This frame ties together the two side plates of a small inspection crawler and keeps its drive dry. Measured from the crawler's pivot (x), mid-plane (y) and floor (z), the plates lie at y ±16.24 with M3 screws at x/z 50/75.3, 110/75.3, 150.3/75.3, 150.3/55 and 3 mm dowels at 93/75.3, 150.3/70 (+y) and 87/75.3, 150.3/67 (−y); the drive fills x 44–140, z 46.2–69.8; the top, z 78, takes a yoke (M4 at x 42, 58, y ±9.5; 3 mm dowels at x 38, 61), M2.5 screws for a board (x 102, y ±8.7) and hood (x 67.2 and 136.8 or 146.3, y ±12.7), an M3 sensor clip (139.5, −3) and a 6 mm plug's way (78.5, 9); the end, x 154, takes four M4 (y ±9.5, z 48, 62). A 1,500 N pull runs from end to yoke, in dripping water; ten a year.

The frame must be a sealed box and a tension link at once. I mill it from 7075-T6, which holds small threads well, at 120 × 32.5 × 36 mm.

A window of 106 × 24 mm runs right through, so the drive goes in from the side and the side plates close it. Round the window, each side face has a groove 2 mm wide and 1.15 mm deep for a 1.5 mm O-ring. All plate screws and dowels stand outside that ring.

The walls differ by what they hold. The top is 8 mm thick, because the M4 holes are drilled 6.5 mm deep, plus the drill's point, and must not break into the dry room. The front is 10 mm, for M4 threads 6 mm deep. The floor needs only 4 mm: if it alone took the direct pull, 1,500 N over 125 mm² would be 12 MPa.

The dowel holes differ from side to side, so neither plate fits the wrong way round.

The part in CadQuery (millimetres):

```python
"""Frame."""

import cadquery as cq

BOTH = (1, -1)
PITCH = {2: 0.4, 2.5: 0.45, 3: 0.5, 4: 0.7, 6: 1}
CORD_GROOVE = 2
CORD_DEPTH = 1.15
DOWEL = 3
TIGHT = 0.02
PLUG_WAY = 6
PLATE_Y = 21
PLATE_T = 4.76
HALF = PLATE_Y - PLATE_T
FRAME_X, FRAME_Z, WINDOW_X, WINDOW_Z, WINDOW_R = (34, 154), (42, 78), (38, 144), (46, 70), 3.5
FRAME_SCREWS = [(50, 75.3), (110, 75.3), (150.3, 75.3), (150.3, 55)]
DOWELS = [(90, 75.3), (150.3, 68.5)]
STAGGER = [(3, 0), (0, 1.5)]  # of the dowels, so that neither plate fits the other's side
END_SCREWS = [(s * 9.5, z) for s in BOTH for z in (48, 62)]
LEAD_EXIT = (78.5, 9)
YOKE_SCREWS = [(x, s * 9.5) for x in (42, 58) for s in BOTH]
YOKE_DOWELS = [(x, 0) for x in (38, 61)]
BOARD_X = 102
BOARD_SCREW = 8.7
HOOD_X = [(70, 143.5), (70, 134)]
HOOD_EAR = 5.6
HOOD_SCREW = 12.7
DOSIMETER_AT = (148.5, -5.5)
DOSIMETER_REACH = 9


def tapped(body, face, spots, d, depth):
    """Blind tapped holes, sunk from a face's workplane."""
    return (
        body.copyWorkplane(face)
        .pushPoints(spots)
        .cboreHole(d - PITCH[d], d, depth, depth + 2 * PITCH[d])
    )


def reamed(body, face, spots, d, depth):
    """Blind reamed holes with a lead-in and the drill's point."""
    drill = round(d, 1) - 0.2
    hole = (
        cq.Workplane("XZ")
        .polyline([
            (0, 0),
            (d / 2 + 0.3, 0),
            (d / 2, -0.3),
            (d / 2, -depth),
            (drill / 2, -depth),
            (drill / 2, -depth - 0.5),
            (0, -depth - 0.5 - 0.3 * drill),
        ])
        .close()
        .revolve(360, (0, 0), (0, 1))
        .val()
    )
    return body.copyWorkplane(face).pushPoints(spots).cutEach(lambda loc: hole.moved(loc), True)


def oblong(xs, zs, radius, width):
    """A block across the frame, centred on y = 0, with its corners rounded."""
    return (
        cq.Workplane("XY")
        .box(xs[1] - xs[0], width, zs[1] - zs[0])
        .edges("|Y")
        .fillet(radius)
        .translate((sum(xs) / 2, 0, sum(zs) / 2))
    )


def cord_line(inset, width):
    return oblong(
        (WINDOW_X[0] - inset, WINDOW_X[1] + inset),
        (WINDOW_Z[0] - inset, WINDOW_Z[1] + inset),
        WINDOW_R + inset,
        width,
    )


BOARD_SPOTS = [(BOARD_X, s * BOARD_SCREW) for s in BOTH]
HOOD_SPOTS = [[(x + t * HOOD_EAR / 2, s * HOOD_SCREW) for x, t in zip(ends, (-1, 1)) for s in BOTH] for ends in HOOD_X]
DOSIMETER_SPOT = (DOSIMETER_AT[0] - DOSIMETER_REACH, DOSIMETER_AT[1] + 2.5)


def dowels(s):
    """Where a side plate's dowels stand in the frame."""
    return [(x + s * dx, z + s * dz) for (x, z), (dx, dz) in zip(DOWELS, STAGGER)]


top = cq.Workplane("XY", origin=(0, 0, FRAME_Z[1]))
end = cq.Workplane("YZ", origin=(FRAME_X[1], 0, 0))

frame = oblong(FRAME_X, FRAME_Z, 1, 2 * HALF).cut(cord_line(0, 2 * HALF))

groove = cord_line(1 + CORD_GROOVE, 2 * CORD_DEPTH).cut(cord_line(1, 2 * CORD_DEPTH))
for s in BOTH:
    # seen from outside, x runs to the left on the +y side
    side = cq.Workplane(cq.Plane(origin=(0, s * HALF, 0), xDir=(-s, 0, 0), normal=(0, s, 0)))
    frame = frame.cut(groove.translate((0, s * HALF, 0)))
    frame = tapped(frame, side, [(-s * x, z) for x, z in FRAME_SCREWS], 3, 6)
    frame = reamed(frame, side, [(-s * x, z) for x, z in dowels(s)], DOWEL - TIGHT, 4)

frame = tapped(frame, top, YOKE_SCREWS, 4, 5.1)
frame = reamed(frame, top, YOKE_DOWELS, DOWEL - TIGHT, 5)
frame = tapped(frame, top, BOARD_SPOTS + HOOD_SPOTS[0] + HOOD_SPOTS[1][2:], 2.5, 5.7)  # for either hood; blind holes left free are filled with sealant
frame = tapped(frame, top, [DOSIMETER_SPOT], 3, 5)
frame = frame.copyWorkplane(top).pushPoints([LEAD_EXIT]).hole(PLUG_WAY, FRAME_Z[1] - WINDOW_Z[1])  # way for the motor's lead and its plug, into the junction box
frame = tapped(frame, end, END_SCREWS, 4, 6)

result = frame
```
